Three bending fingers hang under a small robot's gripper platform. This is the top block of each, the one that is fixed. 30 a year.

Datum: the top face is z = 0, the finger's back x = 0, its inner side toward −x.
- Platform: a flat bar above. Two 2.2 mm self-tapping screws come down at x = −5, y = ±6.5 and reach 8 mm in.
- Hinge: a 0.2 mm steel strip in the plane x = −1.5, 16 mm wide at the top and 13.3 at z = −13.8. It is glued in here and bends about 5 mm up from the lower end.
- Next block: a square top at z = −13.8, 10 mm thick and 23.2 wide. It must stop straight, and at 14° toward −x.
- Tendon: 0.5 mm line, 9 N, from x = −9 at the top to −7.75 at the foot.
- The fingertip is pushed outward with 0.9 N, 64 mm down.

The loads are small, so PLA will do, and the shape comes from the strip and the two stops. The block is 10 mm thick and tapers from 28 to 23.2 mm in width.

Behind the strip its lower face is a flat heel on which the next block butts when straight. In front the face rises at 14°, so it shuts exactly at full bend. The strip's slot is 0.5 mm wide and flares by 0.35 mm over the last 5 mm, where the steel bows.

It is printed on its square top, so the slot stands upright and needs no support. The tendon's 1.5 mm hole is drilled smooth afterwards, set back so that the line runs on its inner side. The screws get 1.7 mm pilot holes, 9 mm deep. In use they have little to do: the tendon clamps the block up with 9 × 9 = 81 N mm about its back edge, against 0.9 × 64 = 58 N mm from the tip.

The part in CadQuery (millimetres):

```python
"""Finger root."""

import math
import cadquery as cq

EDGE = 0.4  # chamfer on edges that lie on the print bed
TENDON_D = 0.5
FINGER_T, FINGER_ROOT_W, FINGER_TIP_W = 10, 28, 4
PHALANX_L, KNUCKLES = 13.8, 4
FINGER_L = PHALANX_L * (KNUCKLES + 1)
CURL = 14  # degrees at each knuckle
SEAM = 0.3  # chamfer at each knuckle on the back
TENDON_ARMS = (6.25, 5, 3.75, 2.5)  # from the spine, at the four knuckles
SPINE_IN = 1.5
SPINE_WIDTHS = [(0, 16), (55, 5.4)]  # (from the root, width)
SPINE_SLOT, SPINE_FLARE, SPINE_FLARE_L, SPINE_PLAY = 0.5, 0.35, 5, 0.2
TENDON_HOLE = 1.5
FINGER_SCREW_Y = 6.5
FINGER_PILOT = 1.7
FINGER_PILOT_L = 9
TENDON_SLOPE = math.degrees(math.atan2(TENDON_ARMS[0] - TENDON_ARMS[1], PHALANX_L))
SIDES = (-1, 1)


def tendon_x(z):
    """Where the taut tendon runs in a straight finger."""
    return -SPINE_IN - TENDON_ARMS[0] - (z + PHALANX_L) * math.tan(math.radians(TENDON_SLOPE))


def tendon_hole():
    """The tendon's hole. It lies toward the back, so that the tendon runs on its inner side."""
    slope = math.radians(TENDON_SLOPE)
    mouth = cq.Plane(
        origin=(tendon_x(0) + (TENDON_HOLE - TENDON_D) / 2, 0, 0),
        xDir=(0, 1, 0),
        normal=(-math.sin(slope), 0, math.cos(slope)),
    )
    return cq.Workplane(mouth).circle(TENDON_HOLE / 2).extrude(PHALANX_L + 1, both=True)


def spine_slot():
    """The spine's way through the root, as one cutter. It flares toward the knuckle, where the spine bows."""
    back, front = SPINE_SLOT / 2 - SPINE_IN, -SPINE_SLOT / 2 - SPINE_IN
    end = -PHALANX_L - SPINE_FLARE_L
    edge = [(-w / 2 - SPINE_PLAY, -x) for x, w in SPINE_WIDTHS]
    outline = (
        cq.Workplane("YZ")
        .polyline(edge + [(-y, z) for y, z in edge[::-1]])
        .close()
        .extrude(-2 * SPINE_IN)
    )
    return (
        cq.Workplane("XZ")
        .polyline([
            (back, 0),
            (front, 0),
            (front, SPINE_FLARE_L - PHALANX_L),
            (front - SPINE_FLARE, -PHALANX_L),
            (front, end),
            (back, end),
        ])
        .close()
        .extrude(FINGER_ROOT_W / 2, both=True)
        .intersect(outline)
    )


foot = -PHALANX_L
slit = (FINGER_T - SPINE_IN) * math.tan(math.radians(CURL))

profile = (
    cq.Workplane("XZ")
    .polyline([
        (0, 0),
        (-FINGER_T, 0),
        (-FINGER_T, foot + slit),
        (-SPINE_IN, foot),
        (-SEAM, foot),
        (0, foot + SEAM),
    ])
    .close()
    .extrude(FINGER_ROOT_W / 2, both=True)
)

pilots = (
    cq.Workplane("XY")
    .pushPoints([(-FINGER_T / 2, s * FINGER_SCREW_Y) for s in SIDES])
    .circle(FINGER_PILOT / 2)
    .extrude(-FINGER_PILOT_L)
)

result = (
    cq.Workplane("YZ")
    .polyline([
        (FINGER_ROOT_W / 2, 0),
        (-FINGER_ROOT_W / 2, 0),
        (-FINGER_TIP_W / 2, -FINGER_L),
        (FINGER_TIP_W / 2, -FINGER_L),
    ])
    .close()
    .extrude(-FINGER_T)
    .edges("|X and >Z")
    .chamfer(EDGE)
    .intersect(profile)
    .cut(spine_slot())
    .cut(tendon_hole())
    .cut(pilots)
)
```
